Guide and carry a slide-in battery above a robot's motors. 100 a year. Datum: hull centre, z = 0 at the battery's underside, door toward +x.

Battery: 304 x 132 x 35 mm, 2.6 kg, resting from x = -147.5 to 156.5. Users push it in blind from the rear.

Supports: the front wall's inner face at x = -161.5, where two M5 handle screws come through at y = ±56, z = 0.5 and pull forward with 250 N; and the sill of the rear opening at z = -1.2, x = 161.5 to 163. That opening is 137.2 wide.

At the front sits the battery's connector, centred at z = 12.5. Its flange faces the battery at x = -151.2, its nose is 24 x 9 and floats by 1.5 mm each way, and it has two M3 fixings 36 apart. When the robot hits something at 2 m/s, the battery must not load it.

Motor cans reach up to z = -6, at x = ±110 to ±152, with leads between them.

A folded channel guides the battery from the sill on and shields it from the motors. It is 5052, 1.2 mm thick, laser cut with six bends, and lies 4.8 mm above the cans.

The side guides are 17 mm high and leave the pack 1 mm on each side. They also carry it: 25.5 N spread over 323 mm gives 1,030 N mm, and the guides alone keep that under 10 MPa.

The front turns up into a stop, 92 mm wide and 27 high, with a 27 x 12 mm window for the connector's nose, which leaves the nose its float of 1.5 mm each way. A 25 x 10 mm window would leave it 0.5 mm, but the pack can shift 1 mm to the side and would press the nose against the window's edge. The pad's designer is asked for the same 27 x 12 mm opening. The connector's studs stand 4.5 mm from the window's edge, which has to be held while they are pressed in. The stop's back face puts the flange in place. The stop ends 2.5 mm short of the battery, which leaves room for a pad, and its top folds forward to within 0.5 mm of the front wall. In a crash the load goes through that lip into the wall.

The guides run on to tabs that lie on the front wall and hold clinch nuts for the handle's screws. Thirty-two 18 mm holes save 26 g, none of them over a motor.

CAD program (build123d, mm):

```python
"""Battery tray. The shelf lies on z = 0, here 1.2 below the battery's underside, and has a guide along each side. Its front turns up as the battery's stop, and the guides run on to tabs on the front wall."""

import math
from build123d import *

HULL_L = 326
SHEET = 1.5
REAR_WALL = HULL_L / 2 - SHEET
CLINCH = {4: (5.4, 7.9, 2), 5: (6.4, 8.7, 2)}  # shank, body, height
STUD = (3, 8)  # self-clinching, with a flush head: thread, length
HANDLE_Z = 106
HANDLE_PITCH = 112
BATTERY = (304, 132, 35)
BATTERY_X = 4.5
BATTERY_Z = 105.5  # underside; all heights named _Z are from the ground
BATTERY_FRONT = BATTERY_X - BATTERY[0] / 2
STOP_PAD = (92, 21, 2)
STOP_GAP = 2.5  # between battery and stop
TRAY_T = 1.2
TRAY_BEND_R = 1.5
TRAY_Z = BATTERY_Z - TRAY_T
TRAY_PLAY = 1  # on each side of the battery
TRAY_W = BATTERY[1] + 2 * (TRAY_PLAY + TRAY_T)  # over the guides
TRAY_H = 17
TRAY_END = HULL_L / 2 + 1
TRAY_TAB = (20, 6)  # lies on the front wall and takes the handle's nut: width, and how far it reaches under the shelf
TRAY_HOLE = 18
TRAY_HOLE_PITCH = 24
TRAY_HOLES = [((i - 3.5) * TRAY_HOLE_PITCH, j * TRAY_HOLE_PITCH) for i in range(8) for j in (-2, -1, 1, 2)]  # none over the motors
STOP_X = BATTERY_FRONT - STOP_GAP
STOP_H = 27
STOP_LIP_X = 0.5 - REAR_WALL  # in a bump the lip bears on the front wall
DOCK_Z = 118
DOCK_WINDOW = (27, 12, 1)  # leaves the connector's nose its float of 1.5 each way
DOCK_STUDS = 36  # hold the window's edge while they are pressed in


def tray_angle(corner, first, second):
    """Section of a bend of the tray, from its outside corner: two legs along the axes, each with its sign."""
    (x, y), u, v = corner, math.copysign(TRAY_T, first), math.copysign(TRAY_T, second)
    with BuildSketch() as angle:
        Polygon((x, y), (x + first, y), (x + first, y + v), (x + u, y + v), (x + u, y + second), (x, y + second), align=None)
        fillet(angle.vertices().sort_by_distance((x, y, 0))[0], TRAY_BEND_R + TRAY_T)
        fillet(angle.vertices().sort_by_distance((x + u, y + v, 0))[0], TRAY_BEND_R)
    return angle.sketch


t, bend, y = TRAY_T, TRAY_BEND_R + TRAY_T, TRAY_W / 2
front, stop_back = STOP_X + TRAY_BEND_R, STOP_X - t
guide, tab = tray_angle((y, 0), -y, TRAY_H), tray_angle((-REAR_WALL, y), front + REAR_WALL, -TRAY_TAB[0])
foot, lip = tray_angle((stop_back, 0), 2 * bend, STOP_H / 2), tray_angle((STOP_X, STOP_H), STOP_LIP_X - STOP_X, -STOP_H / 2)
with BuildPart() as tray:
    with BuildSketch(Plane.YZ.offset(front)):
        add(guide)
    extrude(amount=TRAY_END - front, dir=(1, 0, 0))
    with BuildSketch(Plane.XY.offset(bend)):
        add(tab)
    extrude(amount=TRAY_H - bend, dir=(0, 0, 1))
    with Locations((-REAR_WALL, y - TRAY_TAB[0], -TRAY_TAB[1])):
        Box(t, TRAY_TAB[0] - 2 * bend, TRAY_TAB[1] + bend, align=Align.MIN)
    mirror(about=Plane.XZ)
    with BuildSketch(Plane.XZ):
        add([foot, lip])
    extrude(amount=STOP_PAD[0] / 2, both=True)
    with Locations(*TRAY_HOLES):
        Hole(TRAY_HOLE / 2)
    with BuildSketch(Plane.YZ.offset(stop_back)):
        with Locations((0, DOCK_Z - TRAY_Z)):
            RectangleRounded(*DOCK_WINDOW)
            with GridLocations(DOCK_STUDS, 0, 2, 1):
                Circle(STUD[0] / 2)
    with BuildSketch(Plane.YZ.offset(-REAR_WALL)):
        with Locations((0, HANDLE_Z - TRAY_Z)), GridLocations(HANDLE_PITCH, 0, 2, 1):
            Circle(CLINCH[5][0] / 2)
    extrude(amount=t, mode=Mode.SUBTRACT)

result = tray.part
```
